The sloping control panel of a laboratory stirrer needs a printed face that also seals it against drips, detergent and 70% ethanol. Measured from the middle of the panel's top edge, the flat it lies on is 168 mm wide and ends 78 mm down at the sides and 85 mm down in the middle, along a bowed front. It must show a display through a 57 x 24.5 mm opening centred 31 mm down, covered from behind by a clear pane that reaches at least 5 mm past it, and two 3 mm lamps under the same pane, 44.5 mm to the left and 20 and 39.5 mm down. Two encoder nuts, 10 mm across flats, clamp on the panel itself 65 mm down, 23 mm either side. Make 20,000 a year.

Polyester film resists ethanol and detergent and takes print on its back, where wiping can't wear it off. A steel-rule die cuts it, which is cheap and allows any outline.

It is 0.25 mm thick, 0.2 mm of film and 0.05 mm of adhesive, and is glued into a recess of the same depth, so no edge stands up to be peeled. The outline is 132 mm wide and runs from 7.5 to 80.5 mm down, with a foot that bows by 5.5 mm to follow the panel's front. Corners are rounded to 7 mm at the top and 12 mm at the foot, as sharp ones lift first.

The display opening is cut out, so the clear pane is seen directly, and the film is glued to the pane's 5 mm border as a seal. The lamps have 3.4 mm holes over the same pane. Round the encoders, 14 mm holes clear the nuts' 11.5 mm corners, so the nuts clamp on the panel and not on film. But the film doesn't seal the panel there: drips that run under the knobs can creep past the nuts and into the gap round each encoder's 7 mm bush. Its 7.5 mm hole runs upright through the sloping panel, as the mould pulls, so the gap is 0.25 mm at the sides but opens to 1.2 mm on the uphill side, where the drips arrive. So each nut is tightened onto a 1.5 mm bead of neutral-curing silicone sealant, laid round the bush before the film goes on; a 1 mm bead would sink into the gap. What squeezes out has 1.2 mm of bare panel round the nut's corners, and must stay there, as the film's adhesive doesn't hold on silicone.

The model, in build123d:

```python
"""Overlay."""

from build123d import *

OVERLAY_HALF, OVERLAY_TOP, OVERLAY_FOOT, OVERLAY_BOW, OVERLAY_T = 66, -7.5, -80.5, 5.5, 0.25
WINDOW = (57, 24.5)
WINDOW_Y = -31
LAMPS, LAMP_HOLE = [(-44.5, -20), (-44.5, -39.5)], 3.4
KNOBS = [(-23, -65), (23, -65)]
NUT_CLEAR = 14  # the nuts clamp on the panel, each on a bead of sealant that keeps drips out


def overlay_outline(grow=0):
    x, foot = OVERLAY_HALF + grow, OVERLAY_FOOT - grow
    with BuildSketch() as outline:
        with BuildLine():
            Polyline((x, foot + OVERLAY_BOW), (x, OVERLAY_TOP + grow), (-x, OVERLAY_TOP + grow), (-x, foot + OVERLAY_BOW))
            ThreePointArc((-x, foot + OVERLAY_BOW), (0, foot), (x, foot + OVERLAY_BOW))
        make_face()
        fillet(outline.vertices().group_by(Axis.Y)[0], 12 + grow)
        fillet(outline.vertices().group_by(Axis.Y)[-1], 7 + grow)
    return outline.sketch


with BuildPart() as overlay:
    with BuildSketch():
        add(overlay_outline())
        with Locations((0, WINDOW_Y)):
            RectangleRounded(*WINDOW, 0.6, mode=Mode.SUBTRACT)
        with Locations(*LAMPS):
            Circle(LAMP_HOLE / 2, mode=Mode.SUBTRACT)
        with Locations(*KNOBS):
            Circle(NUT_CLEAR / 2, mode=Mode.SUBTRACT)
    extrude(amount=OVERLAY_T)

result = overlay.part
```
